This crankshaft makes the tray of a laboratory tube mixer circle. It stands upright; heights are in mm from the base plate's underside, below which nothing may reach.
- Stroke of the tray: 3.6 ±0.1 across.
- Two main bearings, 20 bore, at heights 3 to 17 and 34.5 to 48.5.
- Belt wheel, 100 across, at 49.5 to 61.5, with a 26 bore and a recess in its top, 48.4 across and 4 deep. It carries a counterweight that must always face away from the crank pin. Its M4 threads can follow this part.
- Tray bearing, 20 bore, at 64.9 to 85.5; the tray's floor is at 90.5.
- Inner rings of all bearings are 28.6 across.
- Up to 2,500 rpm. The tray pulls with 800 N at height 126, the counterweight with 333 N the opposite way at 67.5. Both turn with the shaft.
- 600 a year.

Journal, flange and pin are one piece of C45, so no joint can slip and change the stroke. The journal is turned on centre, then the pin in jaws bored 1.8 mm off centre, half the stroke.

Bending is greatest at the upper main bearing: 800 x 84.5 - 333 x 26 = 59 N m, or 75 MPa in the 20 mm journal. The pull turns with the shaft, so this stress doesn't alternate. For the same reason the inner rings needn't be pressed: both seats are 19.98 mm and the bearings slide on. The belt's pull stands still, though, and at low speed it would make the main inner rings creep on the journal, so those two are glued with bearing retainer. Shoulders of 26 mm stop them, and a circlip groove near each end holds them.

The flange, 48 mm across and 4 mm thick, lies flush in the wheel's recess. It has three countersunk holes, at 0 and ±90 degrees, so the wheel fits one way only and its weight stays opposite the pin. A fourth countersink would cut into the pin's shoulder. The pin ends 2 mm below the tray's floor.

The model, in build123d:

```python
"""Eccentric. Journal, flange for the flywheel and crank pin in one piece."""

from build123d import *

CLEAR = {3: 3.2, 4: 4.5, 5: 5.5, 10: 11}
SINK = 2.24  # ISO 10642 head over thread
UP, DOWN = (Align.CENTER, Align.CENTER, Align.MIN), (Align.CENTER, Align.CENTER, Align.MAX)
FOOT_H = 8
EDGE = 0.5
THROW = 1.8  # half the orbit; the tray stands at the left of it
TRAY_Z = 98.5
BEARING_BORE = 20
CRANK_W = 20.6
JOURNAL_D = BEARING_BORE - 0.02
GROOVE_D, GROOVE_W, CLIP_T, CLIP_PLAY, SHAFT_END = 19, 1.3, 1.2, 0.2, 3  # DIN 471 20 x 1.2
CARRIER_T = 5
BLOCK_L = 45.5
SHOULDER_D, FLANGE_D, FLANGE_T, FLANGE_SCREWS = 26, 48, 4, [(18.5, 0), (0, -18.5), (0, 18.5)]  # the flywheel fits one way only
FLYWHEEL_T = 12
FLYWHEEL_GAP = 1
BLOCK_Z = FOOT_H + SHAFT_END
CARRIER_Z = TRAY_Z - CARRIER_T
CRANK_Z, FLYWHEEL_Z = CARRIER_Z - CRANK_W, BLOCK_Z + BLOCK_L + FLYWHEEL_GAP
WEIGHT_Z = FLYWHEEL_Z + FLYWHEEL_T
JOURNAL_L = SHAFT_END + BLOCK_L
FLANGE_TOP = WEIGHT_Z - FOOT_H
ECCENTRIC_L = CARRIER_Z + SHAFT_END - FOOT_H
GROOVE_AT = SHAFT_END - CLIP_PLAY - CLIP_T
FLYWHEEL_SEAT_D = SHOULDER_D - 0.02

with BuildPart() as eccentric:
    Cylinder(JOURNAL_D / 2, JOURNAL_L, align=UP)
    with Locations((0, 0, FLANGE_TOP)):
        Cylinder(FLYWHEEL_SEAT_D / 2, FLANGE_TOP - JOURNAL_L, align=DOWN)
        Cylinder(FLANGE_D / 2, FLANGE_T, align=DOWN)
        with Locations(*FLANGE_SCREWS):
            CounterSinkHole(CLEAR[4] / 2, SINK * 4 / 2, FLANGE_T, counter_sink_angle=90)
    with Locations((-THROW, 0, FLANGE_TOP)):
        Cylinder(SHOULDER_D / 2, CRANK_Z - WEIGHT_Z, align=UP)
        Cylinder(JOURNAL_D / 2, ECCENTRIC_L - FLANGE_TOP, align=UP)
    ends = eccentric.edges().group_by(Axis.Z)
    chamfer(ends[0] + ends[-1], EDGE)
    with BuildSketch(Pos(0, 0, GROOVE_AT), Pos(-THROW, 0, ECCENTRIC_L - GROOVE_AT - GROOVE_W)):
        Circle(SHOULDER_D / 2)
        Circle(GROOVE_D / 2, mode=Mode.SUBTRACT)
    extrude(amount=GROOVE_W, mode=Mode.SUBTRACT)

result = eccentric.part
```
